The rotating cup of a paint atomizer spins at 10,000 to 70,000 rpm and throws up to 1 l/min of paint off its rim. It must come off for cleaning and go back on without losing balance.

The datum is the rotor's front face. The rotor has a conical seat, 20 mm across at the face, 10 degrees to the axis and 10 mm deep. Behind that is an M14 x 1 thread, down to 24 mm. Outside, two flats 24 mm apart reach 11 mm back from the face, so that a spanner can hold the rotor. A fixed paint tube, 6 mm outside, comes through the rotor's middle and ends 10 mm in front of the face. Paint must not run back along it into the rotor's air bearing.

An air ring with a 51 mm bore surrounds the cup and ends 28 mm in front of the face; it comes off for service. The rim must stand clear in front of it. Cup and rotor are live at 100 kV. One a machine, 150 a year.

Speed decides the material. At 70,000 rpm a 50 mm rim moves at 183 m/s, and its hoop stress is about 2,810 x 183² = 94 MPa. Aluminium 7075-T6 bears that easily. The cup is turned, hard-anodised against wear, then balanced. Cone and thread are masked from the anodising, which insulates: through them the cup takes its charge from the rotor.

The cone centres the cup and the M14 thread only draws it in, so it returns to the same place. Shank, well, cone and thread are turned in one chucking. Two flats, 22 mm apart, take a spanner.

The 50 mm rim stands 7 mm in front of the air ring. Paint lands behind a 2 mm web, in a well 11 mm across and 4 mm deep. Six 2 mm holes on a 10 mm circle drain it into the cup. Behind the well the bore narrows to 8 mm. That step is a dam 1.5 mm high, which keeps paint out of the rotor; full flow at 10,000 rpm is still to be tested.

The model, in build123d:

```python
"""Bell cup. The thread only draws it into the taper, on which it is balanced to G 1.

z runs forward along the axis; the rotor's front face, the datum, lies at z = 252.
"""

import math
from build123d import *

SIDES = (-1, 1)
ROTOR_END = 252
TAPER_D, TAPER_L, TAPER_ANGLE = 20, 10, 10  # centres the cup in the rotor
CUP_THREAD, CUP_D, CUP_RIM, CUP_BORE, CUP_HUB, CUP_FLATS, CUP_RELIEF, CUP_SHANK = 14, 50, 287, 8, 25, 22, (12.4, 2), 22
CUP_WEB, CUP_HOLE_R, CUP_HOLE_D, CUP_HOLES = (264, 266), 5, 2, 6  # the web throws the paint out through its holes
CUP_WELL_D, CUP_DAM = 11, CUP_WEB[0] - 4  # the paint gathers in a well behind the web, whose rear wall keeps it out of the rotor


def block(xs, ys, zs):
    with BuildPart() as part:
        with Locations(tuple(sum(ends) / 2 for ends in (xs, ys, zs))):
            Box(*(abs(b - a) for a, b in (xs, ys, zs)))
    return part.part


def turned(outline):
    """The body of revolution about z with these corners (diameter, z)."""
    with BuildPart() as part:
        with BuildSketch(Plane.XZ):
            with BuildLine():
                Polyline([(d / 2, z) for d, z in outline], close=True)
            make_face()
        revolve(axis=Axis.Z)
    return part.part


CUT = Mode.SUBTRACT


def taper(z):
    """The corner of the cup's seat at z."""
    return TAPER_D + 2 * (z - ROTOR_END) * math.tan(math.radians(TAPER_ANGLE)), z


CUP_BACK, CUP_NECK, CUP_SHOULDER = ROTOR_END - CUP_SHANK, ROTOR_END - TAPER_L + 0.5, ROTOR_END + 2

relief, wide = CUP_RELIEF
with BuildPart() as cup:
    add(turned([(CUP_BORE, CUP_BACK), (relief, CUP_BACK), (CUP_THREAD, CUP_BACK + 0.8), (CUP_THREAD, CUP_NECK - wide), (relief, CUP_NECK - wide), (relief, CUP_NECK),  # M14 x 1
                taper(CUP_NECK), taper(CUP_SHOULDER), (CUP_HUB, CUP_SHOULDER), (CUP_HUB, CUP_WEB[0]),
                (CUP_D, CUP_RIM - 1), (CUP_D, CUP_RIM), (CUP_D - 1.6, CUP_RIM), (14, CUP_WEB[1]), (0, CUP_WEB[1]), (0, CUP_WEB[0]),
                (CUP_WELL_D, CUP_WEB[0]), (CUP_WELL_D, CUP_DAM), (CUP_BORE, CUP_DAM)]))
    for s in SIDES:
        add(block((-CUP_HUB, CUP_HUB), (s * CUP_FLATS / 2, s * CUP_HUB), (CUP_SHOULDER, CUP_WEB[0])), mode=CUT)
    with PolarLocations(CUP_HOLE_R, CUP_HOLES):
        add(turned([(0, CUP_WEB[0] - 1.6), (CUP_HOLE_D, CUP_WEB[0] - 1), (CUP_HOLE_D, CUP_WEB[1]), (0, CUP_WEB[1])]), mode=CUT)

result = cup.part
```
